- Separates the ink room of a coding printer's cabinet from the electronics above it. Solvent vapour must not pass.
- Datum: middle of the front wall's inner face, at the height of the divider's top. X right, Y back.
- Cabinet inside: 397 mm wide, back wall at Y 269, all 1.5 mm stainless 304. The rear corners have an inside radius of 1.5 mm.
- The front wall has a door opening whose top edge is 9 mm below the datum.
- A wire harness of 11 mm passes at X 120, Y 210.5, in a bought grommet for a 32 mm hole in 1.5 mm sheet.
- It carries only the harness. 5 to 40 °C.
- 300 a year.

Vapour has to be stopped on all four sides, so I weld the shelf in instead of screwing it over a seal. It is 1.5 mm 304, like the walls, which lets one TIG setting suit both sides of the seam. It is laser cut, folded, and passivated after welding.

Three flanges, 14 mm deep, turn down along the sides and back and give the welder a face against each wall. The front edge stays flat and butts against the front wall, because a 14 mm flange there would hang 5 mm into the door opening.

The side flanges stop 6 mm short of the back, and the back flange 6 mm short of each side, so that the folds don't collide. This leaves a notch 6 mm square in each rear corner. That is four times the sheet's thickness, too wide for a weld bead to fill, and left open it lets vapour through. So a 6 mm square of the same sheet is welded into each notch all round, with its outer corner rounded to 2 mm to clear the cabinet's bend. The 32 mm grommet hole is cut in the same laser run, far from any bend.

The part in OpenSCAD (millimetres):

```openscad
// Divider. The brief's datum lies at Y 24.5 here; X and Z are the same.

$fn = 96;

T = 1.5; // sheet
R = 1.5; // inside bend radius
BEND = R + T;
WIDTH = 400;
BACK = 295;
INSIDE = WIDTH / 2 - T;
FRONT = 23;
DIVIDER_FLANGE = 14;
GROMMET_AT = [120, 235];
GROMMET_D = 32;
CORNER_R = 2; // clears the cabinet's bend

start = FRONT + T;
end = BACK - T;

// Points of an arc about c, from angle a to angle b.
function arc(c, r, a, b, n = $fn / 4) = [
    for (i = [0 : n])
        let (t = a + (b - a) * i / n)
            c + r * [cos(t), sin(t)]
];

// A U with the outside of its web on the x axis.
module channel(width, leg, length) {
    x = width / 2;
    linear_extrude(height = length, center = true)
        polygon(concat(
            [[-x, leg]],
            arc([BEND - x, BEND], BEND, 180, 270),
            arc([x - BEND, BEND], BEND, 270, 360),
            [[x, leg], [x - T, leg]],
            arc([x - BEND, BEND], R, 360, 270),
            arc([BEND - x, BEND], R, 270, 180),
            [[T - x, leg]]
        ));
}

module sides() {
    translate([0, (start + end - 2 * BEND) / 2, 0])
        rotate([-90, 0, 0])
            channel(2 * INSIDE, DIVIDER_FLANGE, end - start - 2 * BEND);
}

module back() {
    rotate([90, 0, 90])
        linear_extrude(height = 2 * (INSIDE - 2 * BEND), center = true)
            polygon(concat(
                [[start, 0]],
                arc([end - BEND, -BEND], BEND, 90, 0),
                [[end, -DIVIDER_FLANGE], [end - T, -DIVIDER_FLANGE]],
                arc([end - BEND, -BEND], R, 0, 90),
                [[start, -T]]
            ));
}

// a square of sheet, welded into the notch between the folds
module corner() {
    translate([INSIDE - 2 * BEND, end - 2 * BEND, -T])
        linear_extrude(height = T)
            hull() {
                square([2 * BEND, 2 * BEND - CORNER_R]);
                square([2 * BEND - CORNER_R, 2 * BEND]);
                translate([2 * BEND - CORNER_R, 2 * BEND - CORNER_R])
                    circle(r = CORNER_R);
            }
}

module grommet() {
    translate(GROMMET_AT)
        cylinder(d = GROMMET_D, h = 2 * (T + 0.5), center = true);
}

difference() {
    union() {
        sides();
        back();
        corner();
        mirror([1, 0, 0]) corner();
    }
    grommet();
}
```
